Something must close the slots of a motor stator after winding, so that no wire can work out into the rotor's gap. There are 36 slots in a motor, hence 180,000 pieces a year.

Radii are from the motor's axis. The slot's mouth is 2.6 mm wide up to radius 60. It then widens to 5.05 mm at radius 61 and 5.23 mm at radius 62. The folded liner and the wires begin at 62, and may be pushed back by 0.2 mm. The core is 156 mm long, and the liner stands out by 5 mm at each end.

The piece slides in from the end and is fixed by the impregnating resin. The winding may reach 155 °C. The rotor's field alternates through the slot mouth at 200 Hz, so the piece must not conduct.

A metal strip would heat in the alternating field, so the wedge is plastic. Glass-filled PPS stays stiff at 155 °C and does not conduct.

The section is the same along the whole length, so it is drawn as a profile and sawn. That needs no mould 166 mm long, and 180,000 pieces are simply cuts from stock.

The profile is 2 mm high. Its lower half flares from 2.6 to 4.84 mm and rests on the slot's sloping lips, which stop it from falling into the gap. The upper half follows the tooth sides, 0.1 mm clear of each, to 5.03 mm and gives a flat back for the folded liner. It stops at radius 62, so it takes no room from the wires.

The wedge needs that play to slide in. Pushing the liner back by 0.2 mm frees the sloping lips, but between the teeth it gains only 2 x 0.2 x tan 5° = 0.035 mm, less than a plastic profile and a stack of sheets vary, so a wedge exactly as wide as the slot would jam. The sloping faces need no play of their own and lie flat on the lips.

At 166 mm it is as long as the liner. The slot stays closed to the end of each cuff, where the wires begin to bend.

The part in FreeCAD (millimetres):

```python
"""Slot wedge."""

from math import cos, radians, tan

import FreeCAD as App
import Part
from FreeCAD import Vector

STACK = 156
SLOTS = 36
TOOTH = 5.6
SLOT_MOUTH = 2.6
SLOT_LIP = 60
SLOT_TOP = 61
CUFF = 5
WEDGE_TOP = 62
WEDGE_PLAY = 0.1  # beside each tooth, so that the wedge slides in


def outline(corners, z=0):
    """A polygon."""
    points = [Vector(x, y, z) for x, y in corners]
    return Part.Face(Part.makePolygon(points + points[:1]))


def slot_half(r, inset=0):
    """Half the width of a slot between parallel teeth."""
    angle = radians(180 / SLOTS)
    return r * tan(angle) - (TOOTH / 2 + inset) / cos(angle)


def both_sides(*corners):
    return [*corners, *[(x, -y) for x, y in reversed(corners)]]


def wedge_corners():
    """The sloping faces lie on the slot's lips, as far as the faces that stand clear of the teeth."""
    slope = (slot_half(SLOT_TOP) - SLOT_MOUTH / 2) / (SLOT_TOP - SLOT_LIP)
    knee = SLOT_TOP - (slot_half(SLOT_TOP) - slot_half(SLOT_TOP, WEDGE_PLAY)) / (slope - tan(radians(180 / SLOTS)))
    return both_sides((SLOT_LIP, SLOT_MOUTH / 2), (knee, slot_half(knee, WEDGE_PLAY)), (WEDGE_TOP, slot_half(WEDGE_TOP, WEDGE_PLAY)))


length = STACK + 2 * CUFF
wedge = outline(wedge_corners(), -length / 2).extrude(Vector(0, 0, length))

result = wedge
Part.show(result)
```
